A shielded data cable is anchored in a two-part metal housing. This part sits on the jacket's cut end, passes the pull to the housing and backs up the shield clamp, so that the signal pairs inside stay round.

Positions are in mm along the cable's axis, measured forward from the housing wall that takes the pull.
- Jacket: PVC, Ø5, over a Ø3.6 core. It leaves rearward through a Ø5.1 hole in the wall.
- Housing seat: Ø6.5, 4.2 long.
- Clamping rib in the seat: Ø6.0, 1 wide, centred at 2.2.
- Braid and foil, 0.3 thick, are folded back over the part. The rib must squeeze them by 0.1.
- Pull: 90 N rearward.
- Up to 70 °C, dry.
- 400,000 a year.

PVC creeps at 70 °C, so both the clamp and the pull need metal under them. I use C260 brass, cold headed into a flanged cup, pierced, annealed and nickel plated. Annealing matters because the tube is crimped after it is on the cable.

It starts at Ø5.9 outside and Ø5.1 inside, which slips over the jacket; with 0.3 mm of braid on each side it fills the Ø6.5 seat. The crimp takes a 2 mm length down to Ø5.6 outside and Ø4.8 inside. That sinks 0.1 mm per side into the jacket and leaves the core alone. It also forms a waist under the rib, where 0.2 mm is left for 0.3 mm of braid.

The flange is Ø6.4 and 0.5 thick. It bears on the wall round the Ø5.1 hole over at least 11 mm², so 90 N gives 8 MPa. A 0.2 mm radius joins it to the tube. The whole sleeve is 3.7 long, which leaves room in the seat for the fold of the braid.

The model, in CadQuery:

```python
"""Crimp sleeve."""

import cadquery as cq

SCREW_X = 50
JACKET_X, FLANGE_D, FLANGE_T = 48.4, 6.4, 0.5
SLEEVE_D, SLEEVE_BORE, SLEEVE_L, SLEEVE_R = 5.9, 5.1, 3.7, 0.2
CRIMP_D, CRIMP_BORE, CRIMP_L, CRIMP_RAMP = 5.6, 4.8, 2, 0.4  # it sinks 0.1 into the jacket and leaves the core round
SLEEVE_END = JACKET_X + SLEEVE_L


def waist(d, crimped_d):
    """The line (r, z) that the crimp leaves in a face of the sleeve, or of the braid on it."""
    start, end = SLEEVE_END - SCREW_X - CRIMP_L / 2, SLEEVE_END - SCREW_X + CRIMP_L / 2
    return [(d / 2, start), (crimped_d / 2, start + CRIMP_RAMP), (crimped_d / 2, end - CRIMP_RAMP), (d / 2, end)]


crimped = True

# It lies under the braid and bears the clamp, so that the pairs don't; along z, its flange on z = 0
outside, inside = (waist(SLEEVE_D, CRIMP_D), waist(SLEEVE_BORE, CRIMP_BORE)) if crimped else ([], [])
sleeve = (
    cq.Workplane("XZ")
    .polyline([
        (SLEEVE_BORE / 2, 0), (FLANGE_D / 2, 0), (FLANGE_D / 2, FLANGE_T), (SLEEVE_D / 2, FLANGE_T), *outside,
        (SLEEVE_D / 2, SLEEVE_L), (SLEEVE_BORE / 2, SLEEVE_L), *inside[::-1],
    ])
    .close()
    .revolve(360, (0, 0, 0), (0, 1, 0))
    .faces("|Z").faces("<Z[1]").edges(cq.selectors.RadiusNthSelector(0))
    .fillet(SLEEVE_R)
)

result = sleeve
```
